- Front of the floating hood of a barn robot.
- Datum: the hood's vertical axis, z up from the machine's lower edge, y to the rear.
- Corners: nose (0, −603, 592); sides (±427, −428, 592); hatch opening (±218, −137, 789). The rim hangs to z 540, round a turning drum of 533 mm radius.
- Side panels lap 24 mm behind its edges, with 4.8 mm rivets 12 mm in.
- The hatch's foam seal needs a seat from 5 to 13 mm inside the opening.
- The hatch opens 95°; its two arms, at x ±122, then stop against the lower edge of that seat's ledge, 22 mm inside the opening.
- Two lights: 116 × 26 mm bezels, M5 bolts 136 mm apart, centred 322 mm along the rim from the nose and 54 mm up the face.
- Supports behind: M6 nuts at x ±228, y −351, −288 and −225.
- Hinge behind: 4.8 mm rivets at x 0 and ±102, y −167.
- A bump of 200 N at the rim must reach the supports.
- Damp, acid air. 250 a year.

The corners define flat faces, so the panel is folded from one sheet and needs no form tool: stainless 304, 1.9 mm, laser-cut, bent to a 3 mm inside radius and powder coated. The laser leaves sharp edges, and animals and hands meet them at the rim and the ledge, so all cut edges are broken 0.3 mm by hand before the coat. Powder also covers a broken edge better than a sharp one.

A middle triangle slopes from the nose up to the hatch, with another triangle on each side. Below them a vertical rim, 52 mm high, stiffens the edge that takes the bumps and stands nearly 23 mm off the drum. It is split at the nose, where two flanges meet; rivet holes there take a separate tie.

At the top, a 22 mm ledge gives the seal its seat and ends in mitres. Its width also sets how far the hatch opens, because the arms stop against its edge.

The light windows are 0.4 mm larger all round than the bezels. Rivet holes are cut at 5.1 mm, because the coat closes them to about 4.9. The M6 holes are 7.6 mm, which lets the hood settle on its supports before it is tightened.

The part in CadQuery (millimetres):

```python
"""Front panel."""

import math
from itertools import combinations
import cadquery as cq

SKIN = 1.9
CLEAR = {3: 3.4, 4: 4.5, 5: 5.5, 6: 6.6, 8: 9, 10: 11, 12: 13.5}
RIVET_INSET = 12
COATED_RIVET_HOLE = 5.1  # the powder closes it to 4.9
RIM_LOW, RIM_HIGH = 540, 592
RIM_CORNERS = [(0, -603), (427, -428), (568, -90), (530, 289)]  # the left half, from the nose back
RIM_RIVETS = (551, 577)
CROWN, ROOF_FALL, ROOF_MID_Y = (218, -137, 789), 6.8, 250
ROOF_FLANGE = 22
LEDGE_GAP = 2
HOOD_BEND = 3  # inside radius of the hood panels' folds, as stainless is air-bent in a die of 16
FRONT_SEAM_RIVETS = (31, 93, 155, 217, 279, 341)
FRONT_SCREWS = [(228, y) for y in (-351, -288, -225)]
LIGHT = (116, 26)
LIGHT_BOLT_SPAN = 136
FRONT_LIGHT_AT = (322, 54)
HINGE_RIVETS = [(x, -167) for x in (-102, 0, 102)]
SIDES = (1, -1)  # left, right


def at_x(x):
    return cq.Plane((x, 0, 0), (0, 1, 0), (1, 0, 0))


def at_y(y):
    return cq.Plane((0, y, 0), (1, 0, 0), (0, 1, 0))


def at_z(z):
    return cq.Plane((0, 0, z), (1, 0, 0), (0, 0, 1))


def through(a, b, c):
    """The plane of three corners that run anticlockwise, with x from the first to the second."""
    return cq.Plane(a, b - a, (b - a).cross(c - a))


def square_to(a, b, distance):
    """The plane square to the level line from a to b, so far from a."""
    return cq.Plane(a + (b - a).normalized() * distance, cq.Vector(0, 0, 1), b - a)


def edge_of(face, a, b):
    """A frame on a face: x runs along its edge from a to b, y into the face."""
    return cq.Plane(a, b - a, face.zDir)


def inside(edge, distance):
    """The plane that stands on a face, so far in from an edge."""
    return cq.Plane(edge.origin + edge.yDir * distance, edge.xDir, edge.yDir)


def flipped(v):
    return cq.Vector(-v.x, v.y, v.z)


def opposite(plane):
    """The same plane on the robot's other side."""
    return cq.Plane(flipped(plane.origin), flipped(plane.xDir), flipped(plane.zDir))


def meet(a, b, c):
    """The corner of three planes."""
    n, (p, q, r) = [f.zDir for f in (a, b, c)], [f.zDir.dot(f.origin) for f in (a, b, c)]
    return (n[1].cross(n[2]) * p + n[2].cross(n[0]) * q + n[0].cross(n[1]) * r) * (1 / n[0].dot(n[1].cross(n[2])))


def above(face, x, y):
    """The place on a face, in its own frame, straight above a point of the plan."""
    return face.toLocalCoords(meet(face, at_x(x), at_y(y)))


def wall(face, *bounds):
    """One flat of a folded piece: its outer face, and the planes that bound it, in their order."""
    return face, [meet(face, bounds[k - 1], bounds[k]) for k in range(len(bounds))]


def twin(flat):
    return opposite(flat[0]), [flipped(p) for p in flat[1]]


def on(p, origin, way):
    return abs((p - origin).dot(way)) < 1e-4


def trimmed(corners, origin, way):
    """What is left of a polygon beyond a line."""
    kept = []
    for a, b in zip(corners, corners[1:] + corners[:1]):
        da, db = (a - origin).dot(way), (b - origin).dot(way)
        if da > -1e-6:
            kept.append(a)
        if da * db < 0 and min(abs(da), abs(db)) > 1e-6:
            kept.append(a + (b - a) * (da / (da - db)))
    return kept


def folded(walls, t, radius, relief=3):
    """Sheet of thickness t behind the walls, with a bend wherever two share an edge, and a relief where bends meet."""
    outlines, bends = [list(corners) for _, corners in walls], []
    reach = radius + t  # from the outer face in to the bend's axis
    for pair in combinations(range(len(walls)), 2):
        a, b = (walls[k][0] for k in pair)
        if a.zDir.cross(b.zDir).Length < 1e-3:
            continue
        along = a.zDir.cross(b.zDir).normalized()
        ends = [[p for p in walls[k][1] if on(p, other.origin, other.zDir)] for k, other in zip(pair, (b, a))]
        if min(map(len, ends)) < 2:
            continue
        runs = [[p.dot(along) for p in end] for end in ends]
        if min(map(max, runs)) - max(map(min, runs)) < 1:
            continue
        root, angle = ends[0][0], a.zDir.getAngle(b.zDir)
        lines = {}
        for k in pair:
            way = walls[k][0].zDir.cross(along)
            if sum((p - root).dot(way) for p in walls[k][1]) < 0:
                way = way * -1
            lines[k] = (root + way * (reach * math.tan(angle / 2)), way)
            outlines[k] = trimmed(outlines[k], *lines[k])
        bends.append((lines, along, math.degrees(angle)))

    flats = []
    for k, corners in enumerate(outlines):
        flat = []
        for before, p, after in zip(corners[-1:] + corners[:-1], corners, corners[1:] + corners[:1]):
            crowded = sum(k in lines and on(p, *lines[k]) for lines, *_ in bends) > 1
            flat += [p + (q - p).normalized() * relief for q in (before, after)] if crowded else [p]
        flats.append(flat)

    pieces = [
        cq.Workplane(face).polyline([face.toLocalCoords(p) for p in flat]).close().extrude(-t)
        for flat, (face, _) in zip(flats, walls)
    ]
    for lines, along, angle in bends:
        runs = [[p.dot(along) for p in flats[k] if on(p, *lines[k])] for k in lines]
        start, end = max(map(min, runs)), min(map(max, runs))
        first = next(iter(lines))
        origin, normal = lines[first][0], walls[first][0].zDir
        section = cq.Plane(origin + along * (start - origin.dot(along)), along, along.cross(normal))
        pieces.append(
            cq.Workplane(section)
            .rect(end - start, -t, centered=False)
            .revolve(angle, (0, -reach), (1, -reach))
        )
    solids = [piece.val() for piece in pieces]
    return cq.Workplane(obj=solids[0].fuse(*solids[1:], tol=1e-5).clean())


def drills(face, points, d, depth=4):
    """Round cutters, square to a face."""
    return cq.Workplane(face).pushPoints(points).circle(d / 2).extrude(depth, both=True)


NOSE, CHIN, SHOULDER, HIP = [cq.Vector(x, y, RIM_HIGH) for x, y in RIM_CORNERS]
ROOF_FRONT = cq.Vector(*CROWN)
ROOF = cq.Plane(ROOF_FRONT, (1, 0, 0), (0, math.tan(math.radians(ROOF_FALL)), 1))
NOSE_FACE = through(NOSE, ROOF_FRONT, flipped(ROOF_FRONT))
FRONT_FACE = through(NOSE, CHIN, ROOF_FRONT)
SHOULDER_FACE = through(CHIN, SHOULDER, ROOF_FRONT)
SIDE_FACE = through(SHOULDER, HIP, ROOF_FRONT)
ROOF_MID = meet(ROOF, SIDE_FACE, at_y(ROOF_MID_Y))
RIM = through(NOSE, CHIN, NOSE + cq.Vector(0, 0, 1))
RIM_FOOT = at_z(RIM_LOW)
FRONT_SEAM = edge_of(FRONT_FACE, CHIN, ROOF_FRONT)


def roof_flange():
    """The ledge that the hatch closes on. Its mitres are shut with polyurethane, which is not drawn"""
    front = edge_of(ROOF, flipped(ROOF_FRONT), ROOF_FRONT)
    way = ((ROOF_FRONT - ROOF_MID).normalized() - front.xDir).normalized()
    mitre = cq.Plane(ROOF_FRONT + way * (LEDGE_GAP / 2), ROOF.zDir, way)
    return wall(ROOF, NOSE_FACE, mitre, inside(front, ROOF_FLANGE), opposite(mitre))


left = [
    wall(FRONT_FACE, NOSE_FACE, RIM, SHOULDER_FACE),
    wall(RIM, FRONT_FACE, square_to(NOSE, CHIN, 1.2), RIM_FOOT, square_to(CHIN, NOSE, 0)),
]
nose = wall(NOSE_FACE, FRONT_FACE, ROOF, opposite(FRONT_FACE))

# its cut edges are broken 0.3 by hand before the coat; that is not drawn
panel = folded([nose, roof_flange(), *left, *map(twin, left)], SKIN, HOOD_BEND)

light = cq.Sketch().rect(LIGHT[0] + 0.8, LIGHT[1] + 0.8).vertices().fillet(2)
light_x, light_y = FRONT_LIGHT_AT
rim_length = (CHIN - NOSE).Length
left_cuts = [
    cq.Workplane(FRONT_FACE).center(light_x, light_y).placeSketch(light).extrude(-2 * SKIN),
    drills(FRONT_SEAM, [(s, RIVET_INSET) for s in FRONT_SEAM_RIVETS], COATED_RIVET_HOLE),
    drills(
        RIM,
        [(x, z - RIM_HIGH) for x in (RIVET_INSET, rim_length - RIVET_INSET) for z in RIM_RIVETS],
        COATED_RIVET_HOLE,
    ),
    drills(FRONT_FACE, [(light_x + side * LIGHT_BOLT_SPAN / 2, light_y) for side in SIDES], CLEAR[5]),
    drills(FRONT_FACE, [above(FRONT_FACE, *p) for p in FRONT_SCREWS], CLEAR[6] + 1, 8),
]
for tool in left_cuts:
    panel = panel.cut(tool).cut(tool.mirror("YZ"))
panel = panel.cut(drills(NOSE_FACE, [above(NOSE_FACE, *p) for p in HINGE_RIVETS], COATED_RIVET_HOLE))

result = panel
```
